A toy robot's thigh is a hollow cover round the bar that really carries the leg; this is its outer half, alike left and right, 200,000 a year. Datum: knee axis and thigh seam, depth outward. The cover swings 8.6° each way about a hip 33 above the knee, led by the bar's 5 mm cross tube at the knee, which tapers to 4.75 at its end, at depth 9.9. The bar is 12.8 wide and ends 29.5 up, its corners rounded to 2. Its web reaches depth 1.5; its flanges reach 6.1 between 11.5 and 17.5 up, falling to 2.75 at 27. Between them a pad, 4.8 across round the upper screw, reaches 2.4; the heads of the bar's two screws, 4.4 across at 20.2 and 26.8 up, reach 4.3. The boot's rim stands 4.5 below the knee. The inner half brings 4.6 mm spigots, 2.5 past the seam, at 31.3 up and 8 to each side, and 2.1 holes at 1.5 up and 9.1 to each side. A knee disc, its back at depth 10.3, has two 2 mm pegs 4.9 from the knee axis, 45° either side of upright. It bears only knocks and falls.

As a cover it needs room, light weight and a clean outside, so it is a white ABS shell, 1.5 mm thick and open toward the knee.

The room inside clears the bar through the whole swing. The critical spot is at the top, where the screw tubes pass over the bar's end. They stop 1.7 from the seam and so miss the web at 1.5. At full swing they pass beside the upper screw's pad with 0.6 to spare. The spigots are met 2.5 past the seam for the same reason. Screws enter from outside through 4.8 mm wells, so the thigh can be opened on the finished toy.

A fork 5.2 wide, open downward, runs on the cross tube, which is about 4.75 there. It leads the thigh yet lets it rise and fall as it swings. The lower edge is 2.5 below the knee. At full swing its corner dips by about 1.2 more and still clears the boot by 0.8.

Two 2 mm dowels near the knee keep the open end aligned. Two holes take the disc's pegs, and a raised pad shapes the outer face.

The part in build123d (millimetres):

```python
"""Thigh outer. X runs fore and aft, Y up from the ground, with the knee axis at Y = 58.5; Z is the depth outward from the thigh's seam."""

import functools
import math
from bisect import bisect
from itertools import accumulate
from build123d import *

INNER, OUTER = 0, 1
SIDES = (1, -1)  # either side of upright
wall = 1.5
play = 0.1
glue_gap = 0.05
slim = 0.7
reach = 26  # ribs and bosses run out into the wall within this depth
clear_d = 2.6
spigot_d = 4.6
well_d = 4.8
tube_d = 7
boss_meet, boss_sink, screw_floor = 0.9, 0.8, 1.4
dowel_d, dowel_post_d, dowel_length = 2, 4, 2.4
knee_z = 58.5
thigh_rows = [(56, 10.8, 11.6, 9.4, 3.3), (58, 11.7, 12.5, 10.2, 3.4), (65, 12, 12.6, 10.2, 3.4), (70.5, 12.3, 14.2, 10.6, 3.3), (78, 12.5, 13.6, 10.2, 3.2),
              (85, 12.6, 12, 9.2, 3), (90, 12, 10.2, 8.1, 2.9), (93.3, 9.4, 7, 6.3, 2.6), (95, 4.8, 4, 3.8, 2.2)]
thigh_flat, thigh_ledge = 7.7, (74.4, 70.8)
thigh_pad, thigh_pad_depth = [(4, 66.8, 1), (6.2, 70, 2), (4.4, 91, 1.5)], (13.8, 9.2)  # depth at its foot and its top
thigh_screws, thigh_meet = [(-8, 89.8), (8, 89.8)], 2.5
thigh_dowels = [(-9.1, 60), (9.1, 60)]
knee_tube_d = 5
knee_peg_r = 4.9


def both(half):
    """The whole outline from its half on +X."""
    return half + [(-p[0], *p[1:]) for p in reversed(half) if p[0]]


def corners(points):
    """Each corner with its radius and the ways into and out of it."""
    spots = [Vector(p[0], p[1]) for p in points]
    for k, p in enumerate(spots):
        yield p, (*points[k], 0)[2], (p - spots[k - 1]).normalized(), (spots[(k + 1) % len(spots)] - p).normalized()


def grown(points, by):
    """The outline moved outward."""
    hand_of = math.copysign(1, sum(a[0] * b[1] - b[0] * a[1] for a, b in zip(points, points[1:] + points[:1])))
    out = []
    for p, r, u, v in corners(points):
        q = p + Vector(u.Y + v.Y, -u.X - v.X) * (hand_of * by / (1 + u.dot(v)))
        out.append((q.X, q.Y, r and max(r + by * hand_of * math.copysign(1, u.cross(v).Z), 0.2)))
    return out


def contour(points, z=0):
    """The outline as a closed wire of lines and corner arcs."""
    stops = []
    for p, r, u, v in corners(points):
        p, turn = p + Vector(0, 0, z), math.radians(u.get_angle(v)) / 2
        stops.append([p - u * r * math.tan(turn), p + (v - u).normalized() * r * (1 / math.cos(turn) - 1), p + v * r * math.tan(turn)] if r else [p])
    edges = []
    for here, then in zip(stops, stops[1:] + stops[:1]):
        if len(here) > 1:
            edges.append(Edge.make_three_point_arc(*here))
        edges.append(Edge.make_line(here[-1], then[0]))
    return Wire(edges)


def prism(points, z0, z1, draft=1.0):
    """The outline at z0, drawn to z1 and narrowing by the draft (widening, if that is negative)."""
    if not draft:
        return Solid.extrude(Face(contour(points, z0)), (0, 0, z1 - z0))
    return Solid.make_loft([contour(points, z0), contour(grown(points, -abs(z1 - z0) * math.tan(math.radians(draft))), z1)], ruled=True)


def post(at, d, z0, z1, draft=0.0):
    """A round post or hole, d across at z0."""
    seat, length = Plane((*at, z0), x_dir=(1, 0, 0), z_dir=(0, 0, z1 - z0)), abs(z1 - z0)
    return Solid.make_cone(d / 2, d / 2 - length * math.tan(math.radians(draft)), length, seat) if draft else Solid.make_cylinder(d / 2, length, seat)


def half_section(a, b, depth, n, taper):
    """Half a superellipse over the chord from a to b. It starts just under the parting and leans in from there, for draft."""
    middle, half, under = (a + b) / 2, (a - b) / 2, 0.5
    lean = min(0.03 * depth / half.length, 0.5)
    turns = [k * math.pi / 200 for k in range(201)]
    rise = [abs(math.sin(t)) ** (2 / n) if 0 < k < 200 else 0 for k, t in enumerate(turns)]
    fine = [middle + half * ((1 - lean * r) * math.copysign(abs(math.cos(t)) ** (2 / n), math.cos(t)))
            + Vector(0, 0, (depth + under) * r * (1 + taper * math.cos(t)) - under) for t, r in zip(turns, rise)]
    run = [0, *accumulate((q - p).length for p, q in zip(fine, fine[1:]))]
    spots = [(bisect(run, s := run[-1] * k / 10) - 1, s) for k in range(1, 10)]
    points = [fine[0], *(fine[i] + (fine[i + 1] - fine[i]) * ((s - run[i]) / (run[i + 1] - run[i])) for i, s in spots), fine[-1]]
    ways = [(half * -lean + Vector(0, 0, way * depth)).normalized() * (run[-1] / 10) for way in (1, -1)]
    return Wire([Edge.make_spline(points, ways, parameters=list(range(11)), scale=False), Edge.make_line(fine[-1], fine[0])])


def even(rows):
    """Rows at even steps, on curves that pass through the given ones and never overshoot them."""
    steps = [max(math.dist(a[:2], b[:2]), math.dist(a[2:4], b[2:4])) for a, b in zip(rows, rows[1:])]
    rates = [[(v - u) / h for u, v in zip(a, b)] for a, b, h in zip(rows, rows[1:], steps)]
    slopes = [rates[0], *([2 * p * q / (p + q) if p * q > 0 else 0 for p, q in zip(a, b)] for a, b in zip(rates, rates[1:])), rates[-1]]
    out, count = [], 2 * len(rows) - 1
    for i in range(count):
        s, k = i * sum(steps) / (count - 1), 0
        while k < len(steps) - 1 and s > steps[k]:
            s, k = s - steps[k], k + 1
        t, h = s / steps[k], steps[k]
        out.append([(1 + 2 * t) * (1 - t) ** 2 * a + t * (1 - t) ** 2 * h * p + t * t * (3 - 2 * t) * b + t * t * (t - 1) * h * q
                    for a, b, p, q in zip(rows[k], rows[k + 1], slopes[k], slopes[k + 1])])
    return out


def hull(rows, inset=0.0, open_start=False, taper=0.0):
    """A smooth half body over the parting, through rows (x0, y0, x1, y1, depth, n), set in all round. Its two ends are flat and have draft."""
    rows = [(Vector(*r[:2]), Vector(*r[2:4]), *r[4:]) for r in even(rows)]
    sections = []
    for k, (a, b, depth, n) in enumerate(rows):
        before, after = rows[max(k - 1, 0)], rows[min(k + 1, len(rows) - 1)]
        step = (after[0] + after[1] - before[0] - before[1]) / 2
        normals = [(after[i] - before[i]).cross(Vector(0, 0, 1)).normalized() for i in (0, 1)]
        moves = [v * math.copysign(1, v.dot(way)) * inset for v, way in zip(normals, (b - a, a - b))]
        slope, shift = (after[2] - before[2]) / step.length, (moves[0] + moves[1]).dot(step.normalized()) / 2
        past = step.normalized() * (0.3 * (k == len(rows) - 1) - (0.3 + inset * open_start) * (k == 0))
        sections.append(half_section(a + moves[0] + past, b + moves[1] + past, depth + slope * shift - inset * math.hypot(1, slope), n, taper))
    body = Solid.make_loft(sections).split(Plane.XY)
    for (a, b, *_), (c, d, *_), stays in ((rows[0], rows[1], open_start), (rows[-1], rows[-2], False)):
        way = (b - a).cross(Vector(0, 0, 1)).normalized()
        way *= math.copysign(1, way.dot(c + d - a - b))
        body = body.split(Plane(a + way * (0 if stays else max(inset, 0)), z_dir=way - Vector(0, 0, 0.055 if stays else 0.02)))
    return body


def level(rows, depth=2):
    """Rows for a body that is the same on both sides of X = 0, from (height, half width, depths ..., n)."""
    return [(-r[1], r[0], r[1], r[0], r[depth], r[-1]) for r in rows]


def joined(*solids):
    return solids[0].fuse(*solids[1:])


def polar(r, degrees, centre=(0, 0)):
    return (centre[0] + r * math.cos(math.radians(degrees)), centre[1] + r * math.sin(math.radians(degrees)))


def across(points, half):
    """A side profile of (y, depth) points, drawn right across X."""
    return Plane.YZ * prism(points, -half, half, 0)


def pointed(at, d, root, tip, draft=0.0):
    """A post with a lead-in at its tip."""
    solid = post(at, d, root, tip, draft)
    return solid.chamfer(0.3, None, [solid.edges().sort_by(Axis.Z)[-1 if tip > root else 0]])


def screw_tube(at, meet=boss_meet):
    return post(at, tube_d, meet - boss_sink, reach, -slim)


def screw_well(at, meet=boss_meet):
    """The well for the screw's head, its clearance hole, and the seat for the other half's spigot."""
    return joined(post(at, well_d, meet + screw_floor, reach, -slim), post(at, clear_d, meet, meet + screw_floor), post(at, spigot_d + play, meet, meet - 1.2, -5))


def dowel_post(at, tip=0.0, hole_d=0.0):
    solid = post(at, dowel_post_d, tip, reach, -slim)
    return solid - post(at, hole_d + 0.05, tip, reach, slim) if hole_d else solid


@functools.cache
def thigh_form(half, inset=0.0):
    form = hull(level(thigh_rows, 2 + half), inset, open_start=True)
    if half == INNER:  # it steps back beside the pelvis
        return form - across(grown([(thigh_ledge[0], thigh_flat), (100, thigh_flat), (100, reach), (thigh_ledge[1], reach), (thigh_ledge[1], 14.5)], inset), 20)
    ramp = [(60, 0), (95, 0), (thigh_pad[-1][1], thigh_pad_depth[1]), (thigh_pad[1][1], thigh_pad_depth[0]), (60, thigh_pad_depth[0])]
    return form + (prism(grown(both(thigh_pad), -inset), 3, 15, 3) & across(grown(ramp, -inset), 20))


knee_pegs = [polar(knee_peg_r, 90 + 45 * s) for s in SIDES]


def knee_openings():
    """The leg bar's cross tube runs in the fork, and so leads the thigh; the two holes take the knee disc's pegs."""
    half = knee_tube_d / 2 + 0.1
    fork = prism(both([(half, thigh_rows[0][0] - 1), (half, knee_z + half + 0.2, half - 0.05)]), 5, 15, 0)
    return [fork, *(post((y, knee_z + z), dowel_d + glue_gap, 5, 15) for y, z in knee_pegs)]


with BuildPart() as thigh:
    add(thigh_form(OUTER))
    add(thigh_form(OUTER, wall).cut(*(screw_tube(at, thigh_meet) for at in thigh_screws), *(dowel_post(at) for at in thigh_dowels)), mode=Mode.SUBTRACT)
    add([pointed(at, dowel_d, 0.5, -dowel_length) for at in thigh_dowels])
    add([*(screw_well(at, thigh_meet) for at in thigh_screws), *(post(at, spigot_d + 0.3, -1, thigh_meet - boss_sink) for at in thigh_screws), *knee_openings()], mode=Mode.SUBTRACT)

result = thigh.part
```
